Needed 600 times a year, this bracket carries the pivot of a delivery robot's rocking wheel arm and a post of the frame above. Take as datum the top of the 4.76 mm floor plate, over the pivot's axis: the axis runs crosswise 14.8 mm below it, through an opening in the plate, in two flanged bushes 18 mm across and 12 long with flanges 24 × 3. The arm between the flanges is 26 mm wide, its top lies 37.7 mm up, and it swings 4.5 degrees nose up and 6 down. The post, 19 mm across with a 12.8 mm pilot 3 long, stands 24 mm behind the axis and 65 up, held from below by an M8 flange bolt with a head 8.1 high. The pivot takes 510 N upward and a tilting moment of 22 N m, in dry rooms.

The arm needs support on both sides and the post needs a floor above it, so the block is an upside-down fork. It is milled from 50.8 × 66.7 mm bar in 6061-T6, so its four sides need no cutting above the plate.

The gap is 32.4 mm: the arm, two bush flanges and 0.2 mm of play at each side. That leaves cheeks of 9.2 mm, which hold the 9 mm of bush behind each flange. Below the plate each cheek narrows to an ear 28 mm wide that reaches down round the pivot. Both ears are reamed in one pass, so the bushes line up.

The roof is 12 mm thick. Its underside, 53 mm up, leaves over 3 mm between the bolt's head and the arm at full swing. A counterbore of 13 mm centres the post. Four M5 threads, 13 mm deep in the cheeks' feet, hold the block to the plate at 41.6 × 48 mm, wide enough to take the tilting moment.

CAD program (OpenSCAD, mm):

```openscad
// Pivot block.

$fn = 96;

THICK = 4.76;
CLEAR = [[3, 3.4], [4, 4.5], [5, 5.5], [6, 6.6], [8, 9], [10, 11]];  // clearance holes
LEAD_IN = 0.5;
PIVOT_Y = 110;
PIVOT_Z = 60;
CARRIER_W = 26;
BUSH_D = 18;
BUSH_FLANGE = 3;
END_PLAY = 0.2;
// stock bar
BLOCK_W = 50.8;
BLOCK_L = 66.675;
BLOCK_H = 65;
BLOCK_ROOF = 12;
// each cheek reaches down through the bottom plate to the pivot
BLOCK_EAR = 28;
BLOCK_EAR_L = 28;
BLOCK_GAP = CARRIER_W + 2 * (BUSH_FLANGE + END_PLAY);
BLOCK_PITCH = 48;
BLOCK_SCREW = 5;
BLOCK_THREAD = 13;
FLOOR_Z = 70;
POST_Y = 86;
POST_SCREW = 8;
POST_PILOT = 3;
POST_SEAT_D = 13;
FLOOR_TOP = FLOOR_Z + THICK;
SIDES = [-1, 1];
eps = 0.01;

// Four places, x and y to each side of the middle.
function grid(x, y, middle_y = 0) =
    [for (j = SIDES, i = SIDES) [i * x, middle_y + j * y]];

BLOCK_THREADS = grid((BLOCK_W + BLOCK_GAP) / 4, BLOCK_PITCH / 2);
EAR_DROP = FLOOR_TOP - PIVOT_Z;
POST_SEAT = POST_PILOT + LEAD_IN;

module profile() {
    difference() {
        union() {
            translate([-BLOCK_L / 2, 0])
                square([BLOCK_L, BLOCK_H]);
            translate([-BLOCK_EAR / 2, -BLOCK_EAR_L])
                square([BLOCK_EAR, BLOCK_EAR_L + eps]);
        }
        translate([0, -EAR_DROP])
            circle(d = BUSH_D);  // H7, for the bushes
    }
}

module post_hole() {
    translate([0, 0, -BLOCK_ROOF - eps])
        cylinder(d = lookup(POST_SCREW, CLEAR), h = BLOCK_ROOF + 2 * eps);
    translate([0, 0, -POST_SEAT])
        cylinder(d = POST_SEAT_D, h = POST_SEAT + eps);
}

module block() {
    difference() {
        rotate([90, 0, 90])
            linear_extrude(BLOCK_W, center = true)
                profile();
        translate([-BLOCK_GAP / 2, -BLOCK_L / 2 - eps, -BLOCK_EAR_L - eps])
            cube([BLOCK_GAP, BLOCK_L + 2 * eps, BLOCK_EAR_L + BLOCK_H - BLOCK_ROOF + eps]);
        for (p = BLOCK_THREADS)
            translate([p[0], p[1], -eps])
                cylinder(d = BLOCK_SCREW, h = BLOCK_THREAD + eps);  // M5
        translate([0, POST_Y - PIVOT_Y, BLOCK_H])
            post_hole();
    }
}

block();
```
